- Holds the terminals of a safety brake, on top of its housing.
- Datum: the housing's top face and the centre of the cover's screw pattern; x along the shaft.
- Cover, given: 58 × 64 mm, four M4 on 46 × 52 mm, hollow by 20 mm.
- Housing: M4 threads at (−23, −18) and (23, 18). A 2 mm foam gasket in the joint wants 35 % squeeze.
- Standing up from the housing: a sensor with its bracket and flag, x −22 to 3, y ±10, 13 mm high; two wires at x = 9. The sensor's nuts, x −16 to −10, are set from above.
- Terminal strip: 25 mm wide, 17 mm high, two M3 screws 45 mm apart. Its wires arch 25 mm above its foot.
- Cable gland M16 × 1.5 in the +y wall; M4 earth screw.
- Coolant splash. 1,500 a year, for several years.

This part is mostly small features: posts, wells, feet and a sealing rim. Milling them in each box would cost more than a die spread over several years, so it is die cast in A380, with 3 mm walls and floor and 1 to 4° of draft.

Two posts lift the strip to 16 mm above the housing, 3 mm over the sensor's bracket. The strip sits 4 mm off centre, which leaves the sensor's nuts free in front of it. At 4.5 mm its rear edge, at x = 17, would run 0.06 mm into the drafted corner post round the well at (23, 18); at 4 mm it has 0.4 mm of room there. The floor has a 39 × 22 mm opening for sensor and wires.

The box's screws sit in wells and clamp through two feet 1.3 mm high, which set the gasket's squeeze. Round the top, a rim 1 mm wide and 1.8 mm high seals against the cover. A 3 mm wall is too thin for the gland, so a pad outside it, faced after casting, gives 5 mm of thread, over three turns.

The part in build123d (millimetres):

```python
"""Terminal box."""

import math
from build123d import *

POINT = 140  # drill point
THREADS = {3: (0.5, 2.5), 4: (0.7, 3.3), 5: (0.8, 4.2), 6: (1, 5), 12: (1.5, 10.5), 16: (1.5, 14.5)}  # pitch, tap drill
CLEAR = {3: 3.4, 4: 4.5, 5: 5.5}  # clearance holes
BOX_L, BOX_W, BOX_H, BOX_R = 58, 64, 26, 5
BOX_WALL, BOX_FLOOR, FLOOR_R = 3, 3, 1
BOX_DRAFT, CORE_DRAFT = 1, 2
RIM_W, RIM_H = 1, 1.8
POST_X, LID_Y, WELL_Y = 23, 26, 18  # lid screws on 46 x 52, fixing screws on 46 x 36
LID_HOLES = [(x, y) for x in (-POST_X, POST_X) for y in (-LID_Y, LID_Y)]
WELLS = [(-POST_X, -WELL_Y), (POST_X, WELL_Y)]
CORNER_POST, CORNER_POST_R, ROOM_R = 5.6, 4.5, 2.6  # metal inboard of those holes, and its radii
WELL_D, WELL_FLOOR = 8, 4
LID_TAP = (8, 10.5)
UNDER_D, UNDER_H = 6, 12  # cores out the corner posts
WINDOW_X, WINDOW_L, WINDOW_W, WINDOW_R = -4, 39, 22, 7  # opening in floor and gasket
STRIP_X, STRIP_SCREW_Y = 4, 22.5  # the strip clears the sensor's nuts in front, and a drafted corner post by 0.4 behind
STRIP_POST_D, STRIP_POST_H, STRIP_RIB = 6, 14.7, 2.5
STRIP_TAP = (7.5, 9.5)
EARTH_AT, EARTH_BOSS_D, EARTH_BOSS_H = (20, -12.5), 7, 7
GLAND_X, GLAND_Z = -6.5, 12.5  # M16 x 1.5 (EN 60423), tapped into the far wall
GLAND_PAD_D, GLAND_PAD_AT, GLAND_PAD_FLANK = 21, 34.4, 30  # a pad outside that wall
GLAND_SEAT, GLAND_TAP = 33.5, 5  # it is faced, and leaves over three turns of thread
FOOT_D, FOOT_H = 7, 1.3  # the screws clamp through two feet, which squeeze the gasket by 35 %
UP = (Align.CENTER, Align.CENTER, Align.MIN)
DOWN = (Align.CENTER, Align.CENTER, Align.MAX)


def turned(*points):
    """A solid of revolution about z, through (diameter, z) points."""
    with BuildPart(mode=Mode.PRIVATE) as solid:
        with BuildSketch(Plane.XZ):
            Polygon(*[(d / 2, z) for d, z in points], align=None)
        revolve(axis=Axis.Z)
    return solid.part


def drilled(d, depth, mouth=None, mouth_depth=0):
    """A blind hole down from z = 0, with its drill point; the first part may be tapped or reamed to a larger size."""
    tip = depth + d / 2 / math.tan(math.radians(POINT / 2))
    top = [(mouth, 0), (mouth, -mouth_depth), (d, -mouth_depth)] if mouth else [(d, 0)]
    return turned((0, 0), *top, (d, -depth), (0, -tip))


def tapped(size, depths):
    return drilled(THREADS[size][1], depths[1], size, depths[0])


def facing(origin, normal):
    """The place of a hole or screw on a face that looks along normal."""
    return Location(Plane(origin=origin, z_dir=normal))


def box_room(grow=0):
    """The inside of the box at its rim, between the four corner posts."""
    inner_x = POST_X - CORNER_POST + grow
    with BuildSketch(mode=Mode.PRIVATE) as room:
        Rectangle(BOX_L - 2 * (BOX_WALL - grow), BOX_W - 2 * (BOX_WALL - grow))
        for x, y in LID_HOLES + WELLS:
            with Locations((math.copysign(inner_x + BOX_L / 2, x), math.copysign(abs(y) - CORNER_POST + grow + BOX_W / 2, y))):
                Rectangle(BOX_L, BOX_W, mode=Mode.SUBTRACT)
        corners = list(room.vertices())
        posts = [abs(abs(v.X) - inner_x) < 1e-6 and abs(v.Y) < LID_Y for v in corners]
        for at, post in zip([v.center() for v in corners], posts):
            fillet(room.vertices().sort_by_distance(at)[0], CORNER_POST_R - grow if post else ROOM_R + grow)
    return room.sketch


def window_outline():
    with BuildSketch(mode=Mode.PRIVATE) as window:
        with Locations((WINDOW_X, 0)):
            RectangleRounded(WINDOW_L, WINDOW_W, WINDOW_R)
    return window.sketch


def pin(d, length, draft):
    """A tapered core or boss from z = 0 down; d is its size at z = 0, and a negative draft widens it."""
    return turned((0, 0), (d, 0), (d - 2 * length * math.tan(math.radians(draft)), -length), (0, -length))


def boss(d, rib, height):
    """A boss from z = 0 down, with a rib along +x that ties it to a wall."""
    with BuildPart(mode=Mode.PRIVATE) as solid:
        with BuildSketch() as outline:
            Circle(d / 2)
            Rectangle(BOX_L / 2, rib, align=(Align.MIN, Align.CENTER))
            if rib < d:
                fillet(outline.vertices().filter_by_position(Axis.X, 0, d / 2), FLOOR_R)
        extrude(amount=-height, taper=-CORE_DRAFT)
    return solid.part


def gland_pad():
    """It runs from the gland up to the parting, and leans with the wall."""
    lean, reach = math.radians(BOX_DRAFT), GLAND_PAD_AT - BOX_W / 2 + 1
    face = Plane(origin=(GLAND_X, GLAND_PAD_AT - (BOX_H - GLAND_Z) * math.tan(lean), GLAND_Z), x_dir=(-1, 0, 0), z_dir=(0, math.cos(lean), -math.sin(lean)))
    with BuildPart(mode=Mode.PRIVATE) as pad:
        with BuildSketch(face):
            SlotCenterPoint((0, BOX_H / 2), (0, 0), GLAND_PAD_D)
        extrude(amount=-reach, taper=-GLAND_PAD_FLANK)
        split(bisect_by=Plane.XY.offset(BOX_H), keep=Keep.BOTTOM)
    return pad.part


def box_casting():
    """The box as it leaves the die; z = 0 is its underside, which the feet hold 1.3 above the housing's top face."""
    top = BOX_H + RIM_H
    lean = (top - BOX_FLOOR) * math.tan(math.radians(CORE_DRAFT))
    with BuildPart() as box:
        with BuildSketch(Plane.XY.offset(BOX_H)):
            RectangleRounded(BOX_L, BOX_W, BOX_R)
        extrude(amount=-BOX_H, taper=BOX_DRAFT)
        add(gland_pad())
        with Locations(*WELLS):
            add(pin(FOOT_D, FOOT_H, 2 * CORE_DRAFT))
        loft([Plane.XY.offset(BOX_H) * box_room(RIM_W + 0.1), Plane.XY.offset(top) * box_room(RIM_W)], ruled=True)
        with BuildPart(mode=Mode.SUBTRACT) as room:
            loft([Plane.XY.offset(BOX_FLOOR) * box_room(-lean), Plane.XY.offset(top) * box_room()], ruled=True)
            # posts for the terminal strip, and the earth boss
            posts = [Location((STRIP_X, side * STRIP_SCREW_Y, STRIP_POST_H), side * 90) * boss(STRIP_POST_D, STRIP_RIB, STRIP_POST_H) for side in (-1, 1)]
            add([*posts, Location((*EARTH_AT, EARTH_BOSS_H)) * boss(EARTH_BOSS_D, EARTH_BOSS_D, EARTH_BOSS_H)], mode=Mode.SUBTRACT)
            fillet({*room.edges(Select.NEW), *room.faces().sort_by(Axis.Z)[0].edges()}, FLOOR_R)
        extrude(Plane.XY.offset(BOX_FLOOR) * window_outline(), amount=-BOX_FLOOR, taper=2 * CORE_DRAFT, mode=Mode.SUBTRACT)
        with Locations(*[(x, y, BOX_H) for x, y in WELLS]):
            add(pin(WELL_D - 0.4, BOX_H - WELL_FLOOR - 0.4, CORE_DRAFT), mode=Mode.SUBTRACT)
        with Locations(*[(x, y, BOX_H) for x, y in LID_HOLES]):
            add(pin(THREADS[4][1] - 0.2, LID_TAP[0], 2 * CORE_DRAFT), mode=Mode.SUBTRACT)
        with Locations(*[facing((x, y, 0), (0, 0, -1)) for x, y in LID_HOLES]):
            add(pin(UNDER_D, UNDER_H, 2 * CORE_DRAFT), mode=Mode.SUBTRACT)
    return box.part


with BuildPart() as box:
    add(box_casting())
    with Locations(*[(x, y, BOX_H) for x, y in LID_HOLES]):
        add(tapped(4, LID_TAP), mode=Mode.SUBTRACT)
    with Locations(*[(x, y, WELL_FLOOR) for x, y in WELLS]):
        Cylinder(CLEAR[4] / 2, WELL_FLOOR + FOOT_H, align=DOWN, mode=Mode.SUBTRACT)
        Cylinder(WELL_D / 2, BOX_H - WELL_FLOOR, align=UP, mode=Mode.SUBTRACT)
    with Locations(*[(STRIP_X, y, STRIP_POST_H) for y in (-STRIP_SCREW_Y, STRIP_SCREW_Y)]):
        add(tapped(3, STRIP_TAP), mode=Mode.SUBTRACT)
    with Locations((*EARTH_AT, EARTH_BOSS_H)):
        Cylinder(4 / 2, EARTH_BOSS_H, align=DOWN, mode=Mode.SUBTRACT)
    with Locations(facing((GLAND_X, GLAND_SEAT, GLAND_Z), (0, 1, 0))):
        Cylinder(BOX_H, BOX_WALL, align=UP, mode=Mode.SUBTRACT)
        Cylinder(16 / 2, GLAND_TAP + 1, align=DOWN, mode=Mode.SUBTRACT)

result = box.part
```
